A turntable stands on a hollow steel stand, and eight lines rise through its axis: four motor leads, two air hoses, an earth wire and a sensing tube. Between two cable glands they twist 90° each way. We need the piece that holds the lower gland still.

Datum is the floor, on the table's axis. The gland's seat is 60 mm up. The gland is M40 × 1.5 with 12 mm of thread, a hexagon 46 across flats above and a nut 4 mm thick below. The stand's side walls, 10 mm mild steel, have their inner faces 160 mm either side of the axis, and so do its front and back walls. Leave at least 100 mm open in front of and behind the piece, for the lines and a fitter's hand.

Allow for a 100 N pull on the lines. Paint mist gets in. 40 a year.

The gland needs a rigid seat between two walls 320 mm apart. A flat strip does that: 320 × 64 × 6 mm, laser-cut from S235 so that it can be welded to the walls and painted with the stand.

Thickness follows from the gland: 6 mm of strip and 4 of nut use 10 of its 12 mm of thread. The 40.5 mm hole clears M40 and sits in the middle, on the table's axis. The gland's hexagon is 53 mm over its corners, so a width of 64 supports all of it and leaves 128 mm open on each side.

The weakest section is beside the hole, 23.5 × 6 mm. With both ends welded, 100 N gives 100 × 320 / 8 = 4,000 N mm, and 4,000 / 141 = 28 MPa. No bend or rib is needed.

The part in build123d (millimetres):

```python
"""Cable strap. Its underside is z = 0, 54 mm above the floor; the table's axis is z."""

from build123d import *

STAND_W = 340
STAND_T = 10
STRAP_W = 64
STRAP_T = 6
GLAND_D = 40
UP, DOWN = (Align.CENTER, Align.CENTER, Align.MIN), (Align.CENTER, Align.CENTER, Align.MAX)
CUT = Mode.SUBTRACT


def on(way, level, points=((0, 0),)):
    """Places on the face at that level which looks along way ("+X" to "-Z"); points give the other two coordinates."""
    k = "XYZ".index(way[1])
    out = tuple((1 if way[0] == "+" else -1) * (i == k) for i in range(3))
    return [Location(Plane((*p[:k], level, *p[k:]), (0, 1, 0) if k == 0 else (1, 0, 0), out)) for p in points]


def holes(places, d, depth):
    with Locations(*places):
        Cylinder(d / 2, depth, align=DOWN, mode=CUT)


with BuildPart() as strap:  # its gland grips the table's lines below their twist
    Box(STAND_W - 2 * STAND_T, STRAP_W, STRAP_T, align=UP)
    holes(on("+Z", STRAP_T), GLAND_D + 0.5, STRAP_T)

result = strap.part
```
